Design the small pulley that drives a laser scanner's head through a 2 mm round rubber belt. Heights count from the motor's face.

The motor's 2 mm shaft ends at 10.5 and is knurled to 2.1 between 6.5 and 10. The belt's centre runs at 7.5. The head's axis is 44 away, and its belt circle is 68.6 across. The frame's top is at 4.8. From 9.2 up, the head's cover, 70 across, turns beside the pulley.

The head must make 5.5 turns a second against about 5 mN m of friction. The motor is rated at 1.2 mN m and reaches 2,250 rpm unloaded on its 5 V supply. It runs for half an hour at a time, close to students' ears. We need ten a year.

Torque sets the diameter. A 14 mm belt circle gives 68.6 / 14 = 4.9 to 1, so the motor needs 5 / 4.9 = 1.0 mN m at 1,620 rpm, inside both limits. A 16 mm circle would need 1.17 and leave almost nothing spare. A much smaller one would bend the belt harder and shorten its grip.

The rims are 16 across, 1 mm clear of the turning cover. The pulley is 5 high. It starts 0.7 above the frame and ends flush with the shaft, so it covers the whole knurl. The groove has a round bottom of 1.1 radius for the 2 mm belt.

It is turned from acetal, with groove and bore cut in one chucking so that the belt runs without a beat. The plain 2 mm bore presses over the 2.1 knurl, which bites into the plastic, and a 0.3 lead-in starts it straight. The top also has a ring recess, 0.6 deep.

The part in CadQuery (millimetres):

```python
"""Motor pulley. z = 0 is its underside, 5.5 above the motor's face.

ROTOR_UNDER and BELT_AT count from the underside of the head's bearing, 0.7 below the motor's face.
"""

import cadquery as cq

SPIN_SHAFT_D = 2
ROTOR_UNDER = 6.2
BELT_D, BELT_AT, GROOVE_R = 2, 8.2, 1.1
PULLEY_PITCH_D = 14
PULLEY_D, PULLEY_H, PULLEY_BORE, PULLEY_LEAD_IN = 16, 5, SPIN_SHAFT_D, 0.3
PULLEY_RECESS = (5, 12, 0.6)  # inner and outer diameter, depth
PULLEY_GROOVE_AT = BELT_AT - ROTOR_UNDER

inner, outer, depth = PULLEY_RECESS
groove_bottom = (PULLEY_PITCH_D - BELT_D) / 2

pulley = (
    cq.Workplane("XZ")
    .moveTo(PULLEY_BORE / 2 + PULLEY_LEAD_IN, 0)
    .lineTo(PULLEY_D / 2, 0)
    .lineTo(PULLEY_D / 2, PULLEY_GROOVE_AT - GROOVE_R)
    .lineTo(groove_bottom + GROOVE_R, PULLEY_GROOVE_AT - GROOVE_R)
    .threePointArc(
        (groove_bottom, PULLEY_GROOVE_AT),
        (groove_bottom + GROOVE_R, PULLEY_GROOVE_AT + GROOVE_R),
    )
    .lineTo(PULLEY_D / 2, PULLEY_GROOVE_AT + GROOVE_R)
    .lineTo(PULLEY_D / 2, PULLEY_H)
    .lineTo(outer / 2, PULLEY_H)
    .lineTo(outer / 2, PULLEY_H - depth)
    .lineTo(inner / 2, PULLEY_H - depth)
    .lineTo(inner / 2, PULLEY_H)
    .lineTo(PULLEY_BORE / 2, PULLEY_H)
    .lineTo(PULLEY_BORE / 2, PULLEY_LEAD_IN)
    .close()
    .revolve(360, (0, 0, 0), (0, 1, 0))
)

result = pulley
```
